The two wheel drives of our beach rover each hang under an 8 mm plate, and something has to tie the plates together across the frame so that the wheels stay upright. That is your part; we need one a year.

Datum: the rover's middle line, and the plates' top faces. Each plate offers two M5 threads, 135 and 183 mm from the middle and 10 mm ahead of the posts' front faces. Two frame posts with slots, centred 105 mm each side, stand directly behind, and your part is also tied to each of them by a bracket on its top face, with one M5 screw. From the posts' front faces to the end of the battery there are 26 mm.

The wheels' spokes turn in planes 226 mm from the middle; leave at least 20 mm there for a finger. A wheel load of 250 N puts 31.5 N m of bending into each side. Salt and wet sand reach it.

This is a beam in bending that also has to accept a bracket on its top face, so I use 20 mm T-slot profile in anodised 6063-T6. It leaves 6 mm to the battery.

At 400 mm long it ends 26 mm short of the spokes. Four 5.5 mm cross holes, 17, 65, 335 and 383 mm from one end, pass the M5 screws down into the plates' threads. They run through the slots' mouths and cut only the core, where bending stress is low, so the section modulus stays at about 700 mm³. The stress is 31,500 / 700 = 45 N/mm², against a yield of about 170 N/mm².

The brackets' nuts sit in the top slot, so their places need no drilling. The piece is sawn, then drilled from one side.

The part in FreeCAD (millimetres):

```python
"""Middle crossbar.

z runs along it from one end, and the rover's middle line is at z = 200. x points up: the face at x = -10 lies on the plates.
"""

import FreeCAD as App
import Part
from FreeCAD import Vector

BAR, NOSE_BAR = 20, 30  # slot 6 and slot 8 T-slot profile
SECTION = {BAR: (6.2, 1.8, 11, 3.4, 6.1, 5.8, 4.2, 1.5), NOSE_BAR: (8.2, 2.2, 16.5, 5.2, 9, 9, 6.8, 2)}
CROSSBAR = 400
M5 = 5.5
MIDDLE_SCREWS = (135, 183)


def profile_outline(side):
    """The section's corners."""
    mouth, lip, room, upright, depth, floor, _, _ = SECTION[side]
    h = side / 2
    flank = [(h, mouth / 2), (h - lip, mouth / 2), (h - lip, room / 2), (h - upright, room / 2), (h - depth, floor / 2)]
    face = [(a, -b) for a, b in flank] + flank[::-1] + [(h, h)]
    return [Vector(c * a - s * b, s * a + c * b, 0) for c, s in ((1, 0), (0, 1), (-1, 0), (0, -1)) for a, b in face]


MIDDLE_BAR_HOLES = [CROSSBAR / 2 + s * y for s in (-1, 1) for y in MIDDLE_SCREWS]
length = CROSSBAR
side = BAR
cross_holes = MIDDLE_BAR_HOLES

outline = profile_outline(side)
section = Part.Face(Part.makePolygon(outline + outline[:1]))
part = section.extrude(Vector(0, 0, length))

# Round the four outer corners along the bar
corners = [e for e in part.Edges if min(abs(e.CenterOfMass.x), abs(e.CenterOfMass.y)) > side / 2 - 0.1]
part = part.makeFillet(SECTION[side][7], corners)

# Bore along the bar, and through holes across it
bore = Part.makeCylinder(SECTION[side][6] / 2, length)
part = part.cut(bore)
for z in cross_holes:
    part = part.cut(Part.makeCylinder(M5 / 2, 2 * side, Vector(-side, 0, z), Vector(1, 0, 0)))

result = part
Part.show(result)
```
